- The turning top of a robot that lifts racks. It carries eight bonded rubber pads, between radii 232 and 317 mm.
- Datum: the turning axis. Below is a slewing ring 348 mm across, with twelve M8 threads on a 328 mm circle.
- Load: 5.9 kN on the pads, up to 125 mm off centre in braking.
- It turns inside a round recess of 648 mm. A fixed camera housing, 206 mm across, stands up through its middle.
- A trim ring on top takes eight M3 screws on a 280 mm circle and leaves holes for four M8 eye bolts on a 424 mm circle, which hoist the 144 kg robot.
- An inductive sensor 2 mm below, at radius 195 mm, needs a home mark. The gear near that radius needs greasing from above, through a hole that a 30 mm push-in rubber plug closes.
- Keep it light. 1,500 a year.

The pads overhang the slewing ring by about 100 mm. Spread round the ring's edge, and nearly doubled for the off-centre load, this bends a 10 mm plate to about 63 MPa. Aluminium 6061-T6 yields near 240 MPa, so it has room for the rise in stress at holes. The plate weighs about 8 kg; steel of the same thickness would weigh over 22 kg.

It is laser cut to 640 mm with a 210 mm bore, which leaves 4 mm to the recess and 2 mm round the camera housing. Twelve countersunk holes keep the M8 heads flush with the plate. The M3 and M8 threads go right through.

One 30 mm hole at radius 195 mm does two jobs: the sensor sees it as the home mark, and grease goes in through it. The open edges are broken by 0.3 mm for the hands that fit it.

The part in build123d (millimetres):

```python
"""Lift plate."""

from math import cos, pi, radians, sin
from build123d import *

PLATE_R = 320
PLATE_BORE = 210
PLATE_T = 10
EDGE_BREAK = 0.3  # chamfer on the open cut edges
FACE_SCREW_R = 140
PLUG_AT = (-195, 0)
PLUG_HOLE = 30
EYE_R = 212  # four M8 threads take DIN 580 eye bolts, to hoist the robot
GEAR_BOLT_R = 164
CUT = Mode.SUBTRACT
CLEAR = {3: 3.4, 4: 4.5, 5: 5.5, 6: 6.6, 8: 9}
SINK = 2.24  # head of an ISO 10642 screw, in diameters


def polar(r, angle, about=(0, 0)):
    return (about[0] + r * cos(radians(angle)), about[1] + r * sin(radians(angle)))


def ring(r, count, start=0, about=(0, 0)):
    return [polar(r, start + 360 * k / count, about) for k in range(count)]


def outline(points, plane=Plane.XY, radius=0):
    """A closed polygon, with all its corners rounded if a radius is given."""
    face = Face(Wire.make_polygon([(*p, 0) for p in points]))
    face = face if face.normal_at().Z > 0 else Face(Wire.make_polygon([(*p, 0) for p in points[::-1]]))
    return plane * (face.fillet_2d(radius, face.vertices()) if radius else face)


def rounded(corners, plane=Plane.XY):
    """A closed polygon; a corner's third number is its radius."""
    face = outline([corner[:2] for corner in corners])
    for x, y, radius in (corner for corner in corners if len(corner) == 3):
        face = face.fillet_2d(radius, [face.vertices().sort_by_distance((x, y, 0))[0]])
    return plane * face


def turned(points):
    """A body of revolution about Z, from (radius, z) corners."""
    with BuildPart() as body:
        revolve(rounded(points, Plane.XZ), Axis.Z)
    return body.part


def rods(points, d, z0, z1, plane=Plane.XY):
    """Plain cylinders: pins to add or holes to cut."""
    return [plane * Solid.make_cylinder(d / 2, abs(z1 - z0), Plane((x, y, min(z0, z1)))) for x, y in points]


def sunk(points, size, top, depth, plane=Plane.XY):
    """Countersunk clearance holes, down from the face at top."""
    r, head = CLEAR[size] / 2, SINK * size / 2
    hole = turned([(0, top), (head, top), (r, top - head + r), (r, top - depth), (0, top - depth)])
    return [plane * Pos(x, y) * hole for x, y in points]


FACE_SCREWS = ring(FACE_SCREW_R, 8, 22.5)
GEAR_BOLTS = ring(GEAR_BOLT_R, 12, 15)
EYES = ring(EYE_R, 4, 67.5)


def open_edges(plate, least):
    """A flat plate's outline and its openings wider than least, on both sides."""
    return [edge for face in plate.faces().filter_by(Plane.XY) for rim in face.wires() if rim.length > pi * least for edge in rim.edges()]


def lift_blank():
    with BuildPart() as blank:
        with BuildSketch():
            Circle(PLATE_R)
            Circle(PLATE_BORE / 2, mode=CUT)
            with Locations(PLUG_AT):
                Circle(PLUG_HOLE / 2, mode=CUT)
        extrude(amount=PLATE_T)
    return blank.part


with BuildPart() as plate:
    add(lift_blank())
    chamfer(open_edges(plate, PLUG_HOLE - 1), EDGE_BREAK)
    add(sunk(GEAR_BOLTS, 8, PLATE_T, PLATE_T) + rods(FACE_SCREWS, 3, 0, PLATE_T) + rods(EYES, 8, 0, PLATE_T), mode=CUT)

result = plate.part
```
